A small motor drives a gearhead beside it by a toothed belt. This is the pulley on the motor. Heights are from the plate that holds the motor.

- Motor shaft: 3 mm, up to 16 mm high, with a flat 1.2 mm from its axis between 2.5 and 9.8 mm. The motor's mounting ring is 2 mm high.
- Belt: 2 mm pitch, round teeth, 3 mm wide, running from 10.3 to 13.3 mm. The driven pulley has 22 teeth and must turn 1.1 times slower.
- A separate collar with a 7 mm bore sits below the belt, from 3.3 to 9.8 mm. It guides the belt's lower edge and carries an M2.5 grub screw, 5.5 mm high, that must reach the flat.
- Torque up to 16 mN m, at up to 10,200 rpm.
- Two per product, 40 a year.

The ratio asks for 20 teeth. At 6.4 mm pitch radius, 16 mN m is only 2.5 N on the belt, so 6061 aluminium will do, and it keeps the fast rotor light.

The pulley has one flange of its own, 14.5 mm across, above the belt. Below the teeth it drops to a spigot that is smaller than the tooth roots. The cutter can therefore enter from that side and mill each groove down to the flange. With two fixed flanges it could not get in. The collar closes the open side.

The spigot is 7.03 mm, a firm press in the collar, and has a 2 mm wall round the shaft. That is short for a thread, so it has only a 2.7 mm clearance hole for the grub screw. The press bears on this wall with over 100 MPa and closes the bore by about 0.01 mm, so a bore finished beforehand would not slide onto the 3 mm shaft. The bore is therefore drilled 2.9 mm, and reamed to 3 mm H7 once the collar is on. The toothed part is 4.5 mm wide, which leaves the belt 0.5 mm below and 1 mm above.

The part in build123d (millimetres):

```python
"""Motor pulley. The face of the plate that holds the motor lies at Z = 17."""

import math
from build123d import *

def polar(origin, radius, degrees):
    return (origin[0] + radius * math.cos(math.radians(degrees)), origin[1] + radius * math.sin(math.radians(degrees)))


PRESS = 0.03  # interference between made pieces, on the shaft
LEAD = 0.3  # lead-in of seats and shaft ends
BELT_PITCH = 2
BELT_LAND = 0.254
MOTOR_TEETH = 20
GROOVE_W, GROOVE_DEPTH = 1.3, 0.8
SHAFT_D = 3  # the bore is drilled 2.9, and reamed to 3 H7 once the collar is pressed on
PULLEY_HUB_Z, SET_SCREW_Z, TEETH_Z = 19.5, 22.5, 26.8
FLANGE_D, MOTOR_TEETH_END, MOTOR_FLANGE_END, MOTOR_BOSS_END, MOTOR_BOSS_D, SPIGOT_D = 14.5, 31.3, 32.3, 33, 8, 7
MOTOR_NOSE_D = 5.8
MOTOR_NOSE_H = 0.3


def pulley_d(count):
    return count * BELT_PITCH / math.pi - 2 * BELT_LAND


UP = (Align.CENTER, Align.CENTER, Align.MIN)


def outline(corners, z=0, plane=Plane.XY):
    """A polygon; a third number rounds its corner."""
    points = [c[:2] for c in corners]
    if sum(a[0] * b[1] - a[1] * b[0] for a, b in zip(points, points[1:] + points[:1])) < 0:
        points.reverse()
    with BuildSketch(plane.offset(z)) as sketch:
        Polygon(*points, align=None)
        for corner in corners:
            if len(corner) > 2:
                fillet(sketch.vertices().sort_by_distance((*corner[:2], 0))[0], corner[2])
    return sketch.sketch


def stepped(steps, inside=False):
    """Radius and height along a row of (diameter, from, to), with the edges broken."""
    points, way = [], 1 if inside else -1
    for k, (d, z0, z1) in enumerate(steps):
        for z, other, inward in ((z0, k - 1, 1), (z1, k + 1, -1)):
            rise = way * (steps[other][0] - d) / 2 if 0 <= other < len(steps) else 2 * LEAD
            edge = min(LEAD, rise / 2, (z1 - z0) / 3)
            points += [(d / 2 + way * edge, z), (d / 2, z + inward * edge)][::inward] if edge > 0.1 else [(d / 2, z)]
    return points


def half_section(outside, inside=None):
    """What is revolved about Z: both contours run upward."""
    inside = inside or [(0, outside[0][1]), (0, outside[-1][1])]
    return outline(outside + inside[::-1], plane=Plane.XZ)


def cross_hole(start, way, d, depth):
    with Locations(Plane(start, z_dir=way)):
        Cylinder(d / 2, depth, align=UP, mode=Mode.SUBTRACT)


def radial(turn, radius, z, origin=(0, 0)):
    """Start and direction of a hole that points at an upright axis."""
    return (*polar(origin, radius, turn), z), (*polar((0, 0), -1, turn), 0)


def belt_grooves(count, z0, z1):
    with BuildSketch(Plane.XY.offset(z0)) as grooves:
        with PolarLocations(pulley_d(count) / 2 - GROOVE_DEPTH + 1.5, count):
            SlotOverall(3, GROOVE_W)
    extrude(grooves.sketch, amount=z1 - z0, mode=Mode.SUBTRACT)


MOTOR_PULLEY = stepped([(SPIGOT_D + PRESS, PULLEY_HUB_Z, TEETH_Z), (pulley_d(MOTOR_TEETH), TEETH_Z, MOTOR_TEETH_END),
                        (FLANGE_D, MOTOR_TEETH_END, MOTOR_FLANGE_END), (MOTOR_BOSS_D, MOTOR_FLANGE_END, MOTOR_BOSS_END - MOTOR_NOSE_H), (MOTOR_NOSE_D, MOTOR_BOSS_END - MOTOR_NOSE_H, MOTOR_BOSS_END)])
MOTOR_PULLEY_BORE = stepped([(SHAFT_D, PULLEY_HUB_Z, MOTOR_BOSS_END)], True)

with BuildPart() as pulley:
    revolve(half_section(MOTOR_PULLEY, MOTOR_PULLEY_BORE), Axis.Z)
    belt_grooves(MOTOR_TEETH, TEETH_Z, MOTOR_TEETH_END)
    cross_hole(*radial(0, SPIGOT_D, SET_SCREW_Z), 2.7, SPIGOT_D)

result = pulley.part
```
